Two tension springs store the closing energy of a vacuum circuit breaker. They hang outside the mechanism's two side plates, and one cross rod carries the upper ends of both.

Measured from the middle between the plates, in mm:
- Plates from 47.5 to 52.5 on each side, each with a 17 mm bore whose inner mouth is chamfered 0.8.
- Spring lines at 114 left and 129 right.
- On each spring line sits a ball bearing of 15 mm bore and 9 mm width, between two collars 6 mm long. All must be held endways.
- The rod must not shift sideways in the plates by more than 0.5.

Each spring pulls down with 430 N discharged and 1,390 N charged, perhaps for months, over 10,000 cycles. The hangers swing 7° each way on their bearings. Indoor air, -25 to +40 °C. 1,500 rods a year.

Both loads overhang, the right one most. At the right plate the rod bends with 1,390 N x 79 mm = 110 N m. Its 16.9 mm section has a modulus of 474 mm³, so the stress is 232 MPa. Mild steel would be at its yield there, so the rod is turned from 42CrMo4 and nickel-plated.

A circlip groove beside the plate would put a notch at the highest stress. Instead the rod is thicker between the plates: 20 mm over 94.6 mm, which leaves 0.2 mm of play at each side. The shoulders are rounded to 0.8 mm, and the chamfers in the plates' bores make room for that radius.

The ends step down to 15 mm for the bearings. Collar, bearing and collar take 21 mm from the step, and a circlip closes the stack. Its 14.3 mm groove lies beyond the spring line, where the rod carries no bending.

The rod is 276 mm long, with centre holes for turning between centres.

The model, in FreeCAD:

```python
"""Spring rod."""

import math
import FreeCAD as App
import Part
from FreeCAD import Vector

SLIP = 0.1  # off the diameter of the plates' bores, so that the rod is pushed in by hand
END_PLAY = 0.2
LEAD_IN, EDGE = 1, 0.3  # chamfers on the rod's ends, and on its outer shoulders
CENTRE_HOLE = 4  # across its mouth, 60 degrees
CIRCLIP = {10: (9.6, 1.8, 3.3), 14: (13.4, 2.1, 3.5), 15: (14.3, 2.2, 3.6)}  # DIN 471: groove, back, lug
CIRCLIP_SLOT = 1.1
HANGER_BEARING = (15, 32, 9)  # 6002
INNER = 47.5
ROD_D = 17
ROD_MIDDLE, ROD_FILLET = 20, 0.8  # its rounded shoulders locate it between the plates
SPRING_X = (-114, 129)
COLLAR_L = 6
PIN_END = 6
ROD_X = (SPRING_X[0] + HANGER_BEARING[2] / 2 + COLLAR_L, SPRING_X[1] - HANGER_BEARING[2] / 2 - COLLAR_L)  # between its outer shoulders


def rims(piece, d, *faces):
    """The round edges of this diameter at these x."""
    return [e for e in piece.Edges if isinstance(e.Curve, Part.Circle)
            and any(math.dist((2 * e.Curve.Radius, e.Curve.Center.x), (d, x)) < 0.001 for x in faces)]


left, right = ROD_X
end, held = HANGER_BEARING[0], HANGER_BEARING[2] + 2 * COLLAR_L
d, shoulder = ROD_D - SLIP, INNER - END_PLAY


def half_section(way, x):
    """Half the section of one end of the rod, from the tip of its centre hole to the middle's shoulder."""
    tip = x + way * (held + PIN_END)
    slot = x + way * held
    slot_end = slot + way * CIRCLIP_SLOT
    groove = CIRCLIP[end][0]
    return [
        Vector(tip - way * CENTRE_HOLE * math.sqrt(3) / 2, 0, 0),
        Vector(tip, CENTRE_HOLE / 2, 0),
        Vector(tip, end / 2 - LEAD_IN, 0),
        Vector(tip - way * LEAD_IN, end / 2, 0),
        Vector(slot_end, end / 2, 0),
        Vector(slot_end, groove / 2, 0),
        Vector(slot, groove / 2, 0),
        Vector(slot, end / 2, 0),
        Vector(x, end / 2, 0),
        Vector(x, d / 2 - EDGE, 0),
        Vector(x - way * EDGE, d / 2, 0),
        Vector(way * shoulder, d / 2, 0),
        Vector(way * shoulder, ROD_MIDDLE / 2, 0),
    ]


points = half_section(-1, left) + half_section(1, right)[::-1]
section = Part.Face(Part.makePolygon(points + points[:1]))
rod = section.revolve(Vector(0, 0, 0), Vector(1, 0, 0), 360)
rod = rod.makeFillet(ROD_FILLET, rims(rod, d, -shoulder, shoulder))

result = rod
Part.show(result)
```
